This is one wall of the turning turret of a desk robot arm, and it carries the servo that moves the forearm. Measure from the servo's shaft, x ahead and z up.

- Servo: body 23 × 12.2 mm, its middle at x = −5.3. The ears bear on the outer face, under a clamp frame 36 × 26 mm with M3 screws at (−5.3, ±10).
- Two upright cross plates, 2.9 to 3.1 mm thick, meet the wall at x = 12 and x = −40. Each has two tabs 5 mm high, at z = −14 and −27, and takes an M3 screw at z = −20.5.
- The floor, of the same thickness, has tabs 11 mm long at x = 2 and −30, centred on z = −26.1.
- Load: 0.18 N m at the shaft when the servo stalls.
- It comes off again whenever the horn on its servo has to be reset.
- 2,000 a year.

Everything this wall does lies in one plane: locate a servo, two cross plates and a floor. A 3 mm acrylic sheet, laser cut, gives all those positions in one cut.

The outline is a plain rectangle, 60 × 44.5 mm with 2 mm corners. Its top, at z = 13, is level with the clamp frame's edge. Front and rear edges leave 2.4 mm of wall outside the cross plates' slots.

The slots are 3.2 mm wide, so the thickest plate still enters, and 0.2 mm longer than their tabs. Corners of 0.25 mm radius keep cracks from starting there. The tabs take the shear, and the two screws, in 3.2 mm holes, only hold the wall on.

The servo's window is 23.3 × 12.5 mm. The clamp screws form their threads in 2.6 mm holes, so no loose nuts are needed behind the wall. A window of 3.2 × 7 mm lies behind the servo.

The part in CadQuery (millimetres):

```python
"""Left side, drawn flat: origin on the servo's shaft, x ahead, y up (the brief's z); z = 0 is the outer face."""

import cadquery as cq

SHEET = 3
PLAY = 0.2  # round a tab or a nut
SLOT, SLOT_R = SHEET + PLAY, 0.25  # a slot's corners are round, so that they start no crack
CLEAR_D = 3.2  # an M3 screw passes through it
PILOT_D = 2.6  # an M3 screw forms its own thread in it, tight enough to stay as set; a smaller hole cracks acrylic
CORNER_R = 2
SERVO_L, SERVO_W = 23, 12.2  # the SG90's catalogue body
SERVO_MID = -5.3  # middle of the case, from the shaft
WINDOW_L, WINDOW_W = SERVO_L + 0.3, SERVO_W + 0.3
COLLAR_PITCH = 20
DRIVEN_Z = 9.4  # from DECK_Z up to the floor's underside
POST_L = 22
FOOT_H = 3
BASE_Z = FOOT_H
DECK_Z = BASE_Z + POST_L - SHEET
SHOULDER_Z = BASE_Z + 56
SIDE_FRONT, SIDE_REAR, SIDE_FOOT, SIDE_TOP = 16, -44, -31.5, 13
CROSS_X = (12, -40)
CROSS_Z, CROSS_H, CROSS_TAB = -20.5, 18, 5
FLOOR_Z = DECK_Z + DRIVEN_Z - SHOULDER_Z
FLOOR_TAB, FLOOR_TAB_X = 11, (2, -30)
TIE_WINDOW, TIE_WINDOW_AT = (SLOT, 7), (-27, -3)


def holes(plate, d, *points):
    return plate.pushPoints(points).circle(d / 2).cutBlind(SHEET)


def windows(plate, length, width, *points):
    return plate.pushPoints(points).rect(length, width).cutBlind(SHEET)


def slots(plate, length, width, *points):
    tabs = cq.Workplane("XY").pushPoints(points).rect(length, width).extrude(SHEET)
    return plate.cut(tabs.edges("|Z").fillet(SLOT_R))


def servo_seat(plate, d):
    """The window for a servo whose shaft is at the origin, and the holes for its collar's screws."""
    plate = windows(plate, WINDOW_L, WINDOW_W, (SERVO_MID, 0))
    return holes(plate, d, (SERVO_MID, COLLAR_PITCH / 2), (SERVO_MID, -COLLAR_PITCH / 2))


def side_slots(plate):
    """What both turret sides share: servo seat, slots for cross plates and floor, and screw holes."""
    plate = servo_seat(plate, PILOT_D)
    for x in CROSS_X:
        plate = slots(plate, SLOT, CROSS_TAB + PLAY, *[(x, CROSS_Z + s * (CROSS_H - CROSS_TAB) / 2) for s in (1, -1)])
        plate = holes(plate, CLEAR_D, (x, CROSS_Z))
    return slots(plate, FLOOR_TAB + PLAY, SLOT, *[(x, FLOOR_Z + SHEET / 2) for x in FLOOR_TAB_X])


plate = (
    cq.Workplane("XY")
    .moveTo((SIDE_FRONT + SIDE_REAR) / 2, (SIDE_TOP + SIDE_FOOT) / 2)
    .rect(SIDE_FRONT - SIDE_REAR, SIDE_TOP - SIDE_FOOT)
    .extrude(SHEET)
    .edges("|Z")
    .fillet(CORNER_R)
)
plate = side_slots(plate)
plate = windows(plate, *TIE_WINDOW, TIE_WINDOW_AT)

result = plate
```
